This is the lid of a survey drone's hub, taken off by hand at every battery change; 100 are needed a year. Measure from the hub's centre, at the height of the arms' axes. Under it lie a battery 92 mm wide, its edges rounded by 4 mm, from 90 mm ahead to 115 mm behind and 73 mm up, and a satellite aerial 50 mm across, 160 mm behind and 79 mm up, which must receive through it. It has to enclose a base plate that reaches 195 mm ahead, 237 mm behind and 201 mm to each side, with its underside 19 mm down. Six arms leave every 60°, the first straight sideways. Their roots are 29 mm across at 204 mm out, and each carries a nut 38 mm across, from 205 to 229 mm out. A status lamp 56 mm wide must show at the nose, through a window bonded in from inside. The lid is held by two thumb screws from below, 176 mm ahead and 220 mm behind, in lugs bonded inside it. It works outdoors in rain and sun.

The aerial rules out metal, and sun and rain point to ASA. At 100 a year I vacuum-form it over a raised tool, with a 1.2 mm wall. The tool must release, so the flanks lean 3° at the skirt and up to 48° at the shoulder, and the crease to the roof is rounded by 14 mm.

The skirt ends 21 mm below the arms' axes, just past the base plate. An arched fairing runs out over each arm, to 204 mm at the front and sides and 224 mm at the rear, where it covers most of the nut. The arches are open below, so the cover lifts straight off.

The roof peaks above 90 mm and falls toward the nose; the battery's front corners have about 3.5 mm left. A low raised pad lies over the aerial. After forming, the fairings' ends are routed and a slot about 85 by 25 mm is milled in the nose for the lamp.

The model, in CadQuery:

```python
"""Cover."""

import math
import cadquery as cq

ARM_COUNT = 6
BEARINGS = [k * 360 // ARM_COUNT for k in range(ARM_COUNT)]  # the arms' directions, anticlockwise from +x as seen from above
WALL = 1.2
RIM_Z = -21
FLANKS = [
    (-30, 3, [(0, -237), (30, -226), (68, -197), (107, -150), (135, -89), (147, -18), (142, 55), (131, 125), (111, 176), (62, 226), (0, 243)]),
    (15, 10, [(0, -229), (27, -219), (62, -190), (99, -144), (127, -86), (140, -18), (137, 55), (128, 124), (109, 173), (60, 222), (0, 239)]),
    (55, 26, [(0, -210), (22, -202), (48, -175), (78, -135), (108, -80), (127, -15), (127, 55), (123, 121), (106, 167), (57, 216), (0, 233)]),
    (98, 48, [(0, -170), (14, -163), (30, -143), (48, -112), (70, -66), (92, -10), (102, 52), (103, 112), (90, 152), (48, 196), (0, 212)]),
]
ROOF = [(-201, -40), (-199, -20), (-196, 0), (-186, 24), (-165, 46), (-130, 65), (-92, 78), (-30, 87), (50, 91), (130, 91), (200, 85), (280, 68)]  # y, z
CROWN, CROWN_X = 22, 165  # the roof falls so far at that distance from the middle
CREASE_R = 14
FAIRING = [(100, 70, 58), (140, 50, 48), (175, 33, 34), (204, 23, 23), (230, 19, 19)]  # radius, half width, height
FAIRING_END = 204
FAIRING_SHIFT = [0, 20, 20, 0, 0, 0]  # the rear pair stands further out
FAIRING_BLEND = [16, 6, 6, 16, 7, 7]
FAIRING_CUT = 54  # width of the trim across a fairing's end
HULL_FLOOR = -27  # the forming tool's base
PAD_Y, PAD_FRONT, PAD_REAR, PAD_H = (58, 172), 36, 52, 3  # raised pad: ends, half widths, height
SLOT_W, SLOT_H, SLOT_TILT, SLOT_AT = 86, 25, 22, (0, -186, 25)  # nose slot; SLOT_AT is the middle of its top edge


def polar(radius, angle):
    return radius * math.cos(math.radians(angle)), radius * math.sin(math.radians(angle))


def turned(x, y, angle):
    c, s = polar(1, angle)
    return x * c - y * s, x * s + y * c


def both_sides(half):
    """A closed outline from its +x half."""
    return half + [(-x, y) for x, y in reversed(half) if x]


def inset(points, by, closed=False):
    """The points moved to the left of their run."""
    run, moved = [cq.Vector(p) for p in points], []
    for k, point in enumerate(run):
        way = cq.Vector(0, 0, 0)
        if closed or k > 0:
            way += (point - run[k - 1]).normalized()
        if closed or k < len(run) - 1:
            way += (run[(k + 1) % len(run)] - point).normalized()
        way = way.normalized()
        moved.append((point.x - way.y * by, point.y + way.x * by))
    return moved


def ring(points):
    """A smooth closed wire through the points."""
    return cq.Wire.assembleEdges([cq.Edge.makeSpline(points, periodic=True, parameters=list(range(len(points) + 1)))])


def flank_body(wall):
    rings = []
    for z, lean, half in FLANKS:
        across, down = polar(wall, lean)
        rings.append(ring([cq.Vector(x, y, z - down) for x, y in inset(both_sides(half), across, closed=True)]))
    return cq.Solid.makeLoft(rings)


def roof_body(wall):
    profiles = []
    for x in (-CROWN_X, 0, CROWN_X):
        points = [cq.Vector(x, y, z - CROWN * (x / CROWN_X) ** 2) for y, z in inset(ROOF, -wall)]
        under = cq.Wire.makePolygon([points[-1], cq.Vector(x, points[-1].y, -80), cq.Vector(x, points[0].y, -80), points[0]])
        profiles.append(cq.Wire.assembleEdges([cq.Edge.makeSpline(points), *under.Edges()]))
    return cq.Solid.makeLoft(profiles)


def fairing_body(wall):
    arches = []
    for radius, half, high in FAIRING:
        half, high = half - 1.08 * wall, high - 1.1 * wall
        side = [(half + 2.8, HULL_FLOOR - 2), (half + 1.4, HULL_FLOOR / 2), (half, 0), (0.93 * half, 0.45 * high), (0.62 * half, 0.85 * high), (0, high)]
        points = [cq.Vector(radius, y, z) for y, z in both_sides(side)]
        arches.append(cq.Wire.assembleEdges([cq.Edge.makeSpline(points, parameters=list(range(len(points)))), cq.Edge.makeLine(points[-1], points[0])]))
    return cq.Solid.makeLoft(arches)


def pad_body(wall):
    """The U-shaped pad over the satellite aerial: sloping sides up to a raised copy of the roof."""
    (front, rear), rings = PAD_Y, []
    half = [(0, front), (PAD_FRONT - 14, front + 2), (PAD_FRONT + 3, front + 22), (PAD_REAR - 4, (front + rear) / 2 + 6), (PAD_REAR - 2, rear - 14), (PAD_REAR - 20, rear - 1), (0, rear)]
    for z, slope in ((84, -5), (97, 7)):
        rings.append(ring([cq.Vector(x, y, z - 0.7 * wall) for x, y in inset(both_sides(half), slope + 0.7 * wall, closed=True)]))
    return cq.Solid.makeLoft(rings).intersect(roof_body(wall - PAD_H)).clean()


def below(z):
    """A block that takes away everything under that height."""
    return cq.Workplane("XY", origin=(0, 0, z)).rect(600, 600).extrude(-50)


def junction(body, bearing):
    """The edge along which the fairing of that arm leaves the flank."""
    def is_junction(edge):
        middle = edge.positionAt(0.5)
        along, across = turned(middle.x, middle.y, -bearing)
        return 100 < edge.Length() < 400 and 10 < middle.z < 70 and 100 < along < FAIRING_END + 4 and abs(across) < 20
    return body.edges().filter(is_junction).vals()


def hull(wall):
    """The cover's outside, or with a wall its inside, as a solid with untrimmed fairings."""
    fairing = fairing_body(wall)
    fairings = [
        fairing.moved(cq.Location((0, 0, 0), (0, 0, 1), bearing) * cq.Location((shift, 0, 0)))
        for bearing, shift in zip(BEARINGS, FAIRING_SHIFT)
    ]
    body = (
        cq.Workplane(obj=flank_body(wall))
        .intersect(roof_body(wall))
        .edges()
        .filter(lambda edge: edge.BoundingBox().zmax > 0)
        .sort(lambda edge: edge.Length())
        .fillet(CREASE_R - wall)
        .union(cq.Workplane("XY").newObject([*fairings, pad_body(wall)]))
        .cut(below(HULL_FLOOR))
    )
    for blend in sorted(set(FAIRING_BLEND), reverse=True):
        edges = [edge for bearing, r in zip(BEARINGS, FAIRING_BLEND) if r == blend for edge in junction(body, bearing)]
        body = body.newObject(edges).fillet(blend + wall)
    return body


SLOT_PLANE = cq.Plane(origin=SLOT_AT, xDir=(1, 0, 0), normal=(0, *polar(1, 180 - SLOT_TILT)))


def slot_outline():
    """Straight along the top, with round lower corners."""
    corners = both_sides([(SLOT_W / 2 - 9, -SLOT_H), (SLOT_W / 2 + 1, 0)])
    return (
        cq.Sketch()
        .polygon([*corners, corners[0]])
        .vertices("<Y")
        .fillet(20)
        .reset()
        .vertices(">Y")
        .fillet(3.5)
        .reset()
    )


outside, inside = hull(0), hull(WALL)
slot = cq.Workplane(SLOT_PLANE).placeSketch(slot_outline()).extrude(8, both=True)

cover = outside.cut(below(RIM_Z))
for bearing, shift in zip(BEARINGS, FAIRING_SHIFT):
    trim = (
        cq.Workplane("XY")
        .box(40, FAIRING_CUT, 80, centered=(False, True, True))
        .translate((FAIRING_END + shift, 0, 0))
        .rotate((0, 0, 0), (0, 0, 1), bearing)
    )
    cover = cover.cut(trim)
cover = cover.cut(inside).cut(slot)

result = cover
```
